Two forks, each 100 mm wide, hang on a lift carriage's upper cross bar by ISO 2328 class 2 hooks, which need a lip 13 mm high and 16 mm thick at its edge, with a back that slopes by 20°. Two cheeks hold the bar from behind, 184 to 204 mm from the middle, and each fork pulls it forward with 13.8 kN and down with 8.3 kN; an 8 mm lock pin drops 7.5 mm into the bar, 8 mm behind the front face, at outside fork widths from 320 to 650 mm in steps of 110. At 55 mm below the top edge, an M12 screw enters each end, 340 mm from the middle, and two M6 screws enter the front 30 mm to each side; 150 bars a year.

A fork at its widest setting hangs 71 mm outside its cheek. There 13.8 kN bends the bar's thickness, and 25 mm of S355, 100 mm high, sees about 103 MPa, or 119 with the downward load. It also welds readily to the cheeks.

The blank is laser-cut, 680 mm long. The lip's back is then milled at 20°, which makes it 20.7 mm thick at the root, so the hook bears on a full flank and not on an edge.

Four notches on each side, at 110, 165, 220 and 275 mm from the middle, give the fork widths. They are 10 mm wide and 12 mm deep, more than the pin's reach, and run right across the lip. The fork therefore always hangs on its hook and never on its pin. Their mouths flare by 1.5 mm to catch the pin.

The model, in FreeCAD:

```python
"""Upper fork bar. Y = 0 is the lip's edge, Z = THICK the face; the upper bar is notched for the forks' lock pins."""

import math
import FreeCAD as App
import Part
from FreeCAD import Vector

SIDES = (-1, 1)  # right, left
DOWN = Vector(0, 0, -1)
PITCH = {3: 0.5, 4: 0.7, 5: 0.8, 6: 1, 8: 1.25, 10: 1.5, 12: 1.75, 16: 2}


def tan(angle):
    return math.tan(math.radians(angle))


def across(half):
    """Corners on one side of the second axis, with their mirror images."""
    return half + [(-u, v) for u, v in half[::-1]]


def prism(corners, way):
    return Part.Face(Part.makePolygon(corners + corners[:1])).extrude(way)


def drilled(d, start, way, depth):
    """A blind hole that ends in the drill's point."""
    hole = Part.makeCylinder(d / 2, depth, start, way)
    return hole.fuse(Part.makeCone(d / 2, 0, d / 2 / tan(59), start + way * depth, way))


def tapped(size, start, way, depth):
    """A blind thread, drilled three pitches deeper."""
    hole = drilled(round(size - PITCH[size] + 0.01, 1), start, way, depth + 3 * PITCH[size])
    return hole.fuse(Part.makeCylinder(size / 2, depth, start, way))


THICK = 25
FORK_Y = 275
BAR_HALF = 340
BAR_H = 100
BAR_LIP = 16
LIP_H = 13
LIP_ANGLE = 20  # ISO 2328: the back of each lip, and the flank of the hook that bears on it
LIP_ROOT = BAR_LIP + LIP_H * tan(LIP_ANGLE)
NOTCH_Y = (110, 165, 220, FORK_Y)
NOTCH_W, NOTCH_H, NOTCH_LEAD = 10, 12, 1.5  # right across the lip, so that the fork hangs on its hook and never on its pin
SENSOR_PLATE_SCREW = 30
upper = True

bar = Part.makeBox(2 * BAR_HALF, BAR_H, THICK, Vector(-BAR_HALF, -BAR_H, 0))
lip = [(0, 0), (0, THICK - BAR_LIP), (-LIP_H, THICK - LIP_ROOT), (-LIP_H, 0)]
bar = bar.cut(prism([Vector(-BAR_HALF, y, z) for y, z in lip], Vector(2 * BAR_HALF, 0, 0)))
for s in SIDES:
    bar = bar.cut(tapped(12, Vector(s * BAR_HALF, -55, THICK / 2), Vector(-s, 0, 0), 24))
    bar = bar.cut(tapped(6, Vector(s * SENSOR_PLATE_SCREW, -55, THICK), DOWN, 14))
if upper:
    corners = across([(NOTCH_W / 2 + NOTCH_LEAD, 0), (NOTCH_W / 2, -NOTCH_LEAD), (NOTCH_W / 2, -NOTCH_H)])
    notch = prism([Vector(x, y, 0) for x, y in corners], Vector(0, 0, THICK))
    for s in SIDES:
        for y in NOTCH_Y:
            bar = bar.cut(notch.translated(Vector(s * y, 0, 0)))

result = bar.removeSplitter()
Part.show(result)
```
